A satellite receiver with a built-in compass has to sit high under a drone's plastic canopy, away from the power leads. It is a round puck, 44 mm across, 14 mm high and 26 g, held by adhesive tape. What we need is the support beneath it, 100 a year. Four posts with M3 threads and 6 mm diameter rise from the deck, 18 mm fore and aft of the puck's centre and 20 mm to either side; button heads of 5.7 mm must fit beside the puck. The canopy leaves 52 mm fore and aft by 56 mm across. The support must not disturb the compass or shade the antenna.

A steel sheet would disturb the compass, and any metal sheet under the antenna would change its reception, so I choose phenolic laminate. The load is a 26 g puck, and a flat 2 mm sheet on four posts is ample.

The sheet measures 48 by 52 mm. Its 6 mm corner radii are centred on the screw holes, which keeps 4.3 mm of material round each 3.4 mm hole. The holes lie 26.9 mm from the centre, so the screw heads clear the puck by 2 mm. The middle stays whole to give the tape its full area. Outline and holes are routed from sheet in one clamping, with no tooling to pay for.

CAD program (build123d, mm):

```python
"""GNSS shelf."""

from build123d import *

M3_CLEAR = 3.4
PLATE_T = 2
SHELF_L = 48
SHELF_W = 52
SHELF_POSTS = [(x, y) for x in (-18, 18) for y in (-20, 20)]
UP = (0, 0, 1)


def holes(points, d):
    with BuildSketch() as sketch:
        with Locations(*points):
            Circle(d / 2)
    return sketch.sketch


def shelf_face():
    with BuildSketch() as sketch:
        RectangleRounded(SHELF_L, SHELF_W, 6)
        add(holes(SHELF_POSTS, M3_CLEAR), mode=Mode.SUBTRACT)
    return sketch.sketch


face = shelf_face()
t = PLATE_T

with BuildPart() as part:
    extrude(face, amount=t, dir=UP)

result = part.part
```
